Two carbon laminate springs in a prosthetic foot are bolted together, and each bolt needs a nut from below. Datum: underside of the lower spring; up is positive.

- The lower spring reaches to +7 mm, the upper from +7 to +14 mm.
- Both have a reamed 9 mm hole on the bolt's axis, opened to 9.6 mm at its lower end by a 0.3 mm chamfer. In the upper spring it ends at +10.5 mm.
- The bolt is an M6 from above, tightened to 6.7 kN; its tip reaches -4.4 mm.
- Heel strike pries with up to 4.7 kN per bolt, and the springs must not shift sideways.
- The nut stays in the lower spring when the foot is taken apart.
- The bolt's thread must not chafe the laminate.
- Wet carbon all round. Quantity: 800 a year.

Wet carbon corrodes aluminium, so this is 303 stainless, which also turns and taps cleanly. It is made from bar in one chucking.

A 15.5 mm flange, 3 mm thick, bears on the lower spring. Its net ring of about 116 mm² turns 6.7 kN into 58 MPa on the laminate. The barrel is 8.95 mm across, which leaves 0.05 mm in the reamed hole for a thin bond. It is 10 mm long: 7 fill the lower spring, and the last 3 enter the upper one as a dowel, so the joint locates on a smooth barrel and not on the bolt. It ends 0.5 mm short of the hole's floor, so the clamping goes through the springs' faces. The M6 thread runs through all 13 mm. Chamfers of 0.4 mm lead the barrel in and break the flange's lower edge.

The part in FreeCAD (millimetres):

```python
"""Sleeve nut."""

import FreeCAD as App
import Part
from FreeCAD import Vector

HEEL_T = 7  # thickness of the lower spring at the bolts
BOLT_D = 6
NUT_D, NUT_FLANGE_D, NUT_FLANGE_T = 9, 15.5, 3  # its holes in both springs are reamed
NUT_GAP = 0.05
NUT_EDGE = 0.4
DOWEL_L = 3
NUT_L = HEEL_T + DOWEL_L

flange = Part.makeCylinder(NUT_FLANGE_D / 2, NUT_FLANGE_T, Vector(0, 0, -NUT_FLANGE_T))
sleeve = Part.makeCylinder((NUT_D - NUT_GAP) / 2, NUT_L)
nut = flange.fuse(sleeve).removeSplitter()

circles = [e for e in nut.Edges if isinstance(e.Curve, Part.Circle)]
ends = sorted(circles, key=lambda e: e.CenterOfMass.z)
nut = nut.makeChamfer(NUT_EDGE, [ends[0], ends[-1]])

hole = Part.makeCylinder(BOLT_D / 2, NUT_FLANGE_T + NUT_L + 2, Vector(0, 0, -NUT_FLANGE_T - 1))
nut = nut.cut(hole)

result = nut
Part.show(result)
```
